- Carries the outer end of a track's drive shaft in the track's outer side plate, and keeps water and grit out of the bearing there.
- Datum: the drive sprocket's middle plane; z runs outward along the shaft.
- Shaft: 12 mm up to z = 11.8, then 10 mm to its end at 23.5.
- Bearing: 10 x 22 x 6, 0.2 mm clear of the shaft's shoulder.
- Lip seals in stock: 10 x 18 x 4 and 12 x 22 x 4.
- Side plate: z = 18 to 22, with a 28.2 mm hole and four 3.4 mm holes on an 18.5 mm radius.
- Sprocket: its face, 40 mm across, lies at z = 11, with a recess 29 mm wide down to z = 7.
- Radial load: about 390 N, from chain tension and peak drive.
- Works under water in sewers; 300 a year.

Bearing and seals must share one axis, so the cap is turned from 6061 bar and all its seats are bored from the inner side. The 10 mm seal goes in first, then the bearing against a shoulder, then the 12 mm seal. The bearing thus has a lip on each side.

A 44 mm flange, 6 mm thick, lies behind the side plate. Screws from outside pass through the plate into four M3 threads in it, so the cap comes away with the plate. A 28 mm spigot fits the plate's hole and ends 1.5 mm outside it, level with the shaft's end.

On the inner side, a 28 mm nose reaches into the sprocket's recess with 0.5 mm of room all round. Grit has to pass this narrow gap before it meets the seal. The nose keeps a 3 mm wall round the 22 mm bore. On the bearing's seat, 390 N over 22 x 6 mm is only 3 MPa. The cap is anodised.

CAD program (CadQuery, mm):

```python
"""Hub cap. A lip seal lies on each side of its bearing."""

import cadquery as cq

SEAT = 0.008  # k5 on a shaft under a bearing, N7 in a housing that alone holds it
BEARINGS = {"6900": (10, 22, 6), "6801": (12, 21, 5), "6001": (12, 28, 8), "6002": (15, 32, 9), "6804": (20, 32, 7), "6004": (20, 42, 12)}
SEALS = {"axle": (15, 26, 7), "idler": (12, 22, 4), "cap": (10, 18, 4), "lift": (12, 22, 5), "lift inner": (12, 18, 3)}
PLATE_IN = 18
PLATE_T = 4
PLATE_OUT = PLATE_IN + PLATE_T
CAP_D, CAP_SCREW_R, CAP_IN, CAP_OUT = 28, 18.5, 12, PLATE_OUT + 1.5
CAP_NOSE = 7.5


def turned(steps, inside, edge=0.4):
    """Revolves (diameter, z) corners about Z; all but the inside corners get a chamfer."""

    def is_outside(e):
        return not any(abs(e.radius() - d / 2) < 1e-4 and abs(e.Center().z - z) < 1e-4 for d, z in inside)

    return (
        cq.Workplane("XZ")
        .polyline([(d / 2, z) for d, z in steps])
        .close()
        .revolve(360, (0, 0, 0), (0, 1, 0))
        .edges("%CIRCLE")
        .filter(is_outside)
        .chamfer(edge)
    )


CAP_SEAL_Z = PLATE_IN + 0.3

outside, (_, seal_d, seal_w) = BEARINGS["6900"][1] - SEAT, SEALS["cap"]
cap = turned(
    [(outside, CAP_NOSE), (CAP_D, CAP_NOSE), (CAP_D, CAP_IN), (44, CAP_IN), (44, PLATE_IN), (CAP_D, PLATE_IN), (CAP_D, CAP_OUT), (10.6, CAP_OUT), (10.6, CAP_SEAL_Z + seal_w),
     (seal_d, CAP_SEAL_Z + seal_w), (seal_d, PLATE_IN), (outside, PLATE_IN)],
    inside=[(CAP_D, CAP_IN), (CAP_D, PLATE_IN), (seal_d, CAP_SEAL_Z + seal_w), (outside, PLATE_IN)],
)
screw_holes = (
    cq.Workplane("XY", origin=(0, 0, CAP_IN))
    .polarArray(CAP_SCREW_R, 0, 360, 4)
    .circle(3 / 2)
    .extrude(PLATE_IN - CAP_IN)
)

result = cap.cut(screw_holes)
```
